Turning a radio's tuning knob winds a cord that moves the pointer. Design the shaft between them. Distances are forward from the front face of the chassis wall.

- A bush with a 6 mm bore supports it from −9 to 3.
- A second bearing, 6.1 mm bore, sits at 44.5 to 46.
- The knob's mouth is at 89.5. Its blind bore is 6.1 mm, 14 mm deep, with an M3 grub screw 5 mm in.
- A 0.5 mm braided cord arrives at 10 and leaves at about 12, after two and a half turns. It must not climb or wander. 173.6 mm of cord should take 6 to 12 turns.
- Endways, the shaft is held by 5 mm E-clips to DIN 6799, 0.7 mm thick: one against the bush's front, the other behind a wave washer (0.5 mm when fitted) and a 1.6 mm thrust washer at the bush's rear.

A finger may push the knob sideways with 5 N, at 105. It is used daily for years, indoors, without oiling. 5,000 a year.

Nearly everything here fits a 6 mm bore, so I start from 6 mm bright bar in free-cutting steel and turn only what has to differ. It is blackened against rust.

The rear journal is 5.95 mm, for 0.05 mm of play in the bush. In front of it the shaft narrows to a 5.2 mm waist, 3 mm long. The cord then runs at a radius of 2.85 mm, and 173.6/(2π × 2.85) = 9.7 turns. Sloping flanks, 1.5 mm long at each end, slide the turns back to the middle.

Two grooves, 5 mm in diameter and 0.75 mm wide, take the clips. The rear one leaves exactly the room for both washers.

The shaft ends at 102.5, so 13 mm enters the knob and 1 mm stays free. A 12 mm flat, 0.5 mm deep, lies under the grub screw.

The 5 N push bends the shaft most at the front bearing: 5 × 60 = 300 N mm, or 14 MPa in 6 mm steel. The waist sees about half that.

The model, in CadQuery:

```python
"""Spindle. The waist's sloping flanks slide the cord's turns back to its middle."""

import cadquery as cq

KNOB_Y = -1.5
SHAFT_D = 6
SHAFT_IN = 13
FLAT = 2.5
FLAT_L = 12
BUSH_L = 9
BUSH_HEAD = 3
JOURNAL_D, WAIST_D, WAIST, CLIP_D, CLIP_W = 5.95, 5.2, (8, 9.5, 12.5, 14), 5, 0.75  # DIN 6799 grooves
CLIP_T = 0.7
WAVE_GAP = 0.5
THRUST_T = 1.6
SPINDLE_END = -14
THRUST_Z = -BUSH_L - WAVE_GAP - THRUST_T
CLIP_ZS = (THRUST_Z - CLIP_T, BUSH_HEAD + CLIP_T - CLIP_W)
CHASSIS_FRONT = 88
SHAFT_L = CHASSIS_FRONT - KNOB_Y + SHAFT_IN


def shaft_flat(end):
    return (
        cq.Workplane("XY", origin=(FLAT, 0, end - FLAT_L))
        .box(SHAFT_D, SHAFT_D, FLAT_L, centered=(False, True, False))
    )


r, journal, waist = SHAFT_D / 2, JOURNAL_D / 2, WAIST_D / 2
spindle = (
    cq.Workplane("XZ")
    .polyline([
        (0, SPINDLE_END), (journal - 0.5, SPINDLE_END), (journal, SPINDLE_END + 0.5),
        *zip((journal, waist, waist, r), WAIST),
        (r, SHAFT_L - 0.5), (r - 0.5, SHAFT_L), (0, SHAFT_L),
    ])
    .close()
    .revolve(360, (0, 0), (0, 1))
)
for z in CLIP_ZS:
    groove = (
        cq.Workplane("XY", origin=(0, 0, z))
        .circle(SHAFT_D / 2)
        .circle(CLIP_D / 2)
        .extrude(CLIP_W)
    )
    spindle = spindle.cut(groove)
spindle = spindle.cut(shaft_flat(SHAFT_L))

result = spindle
```
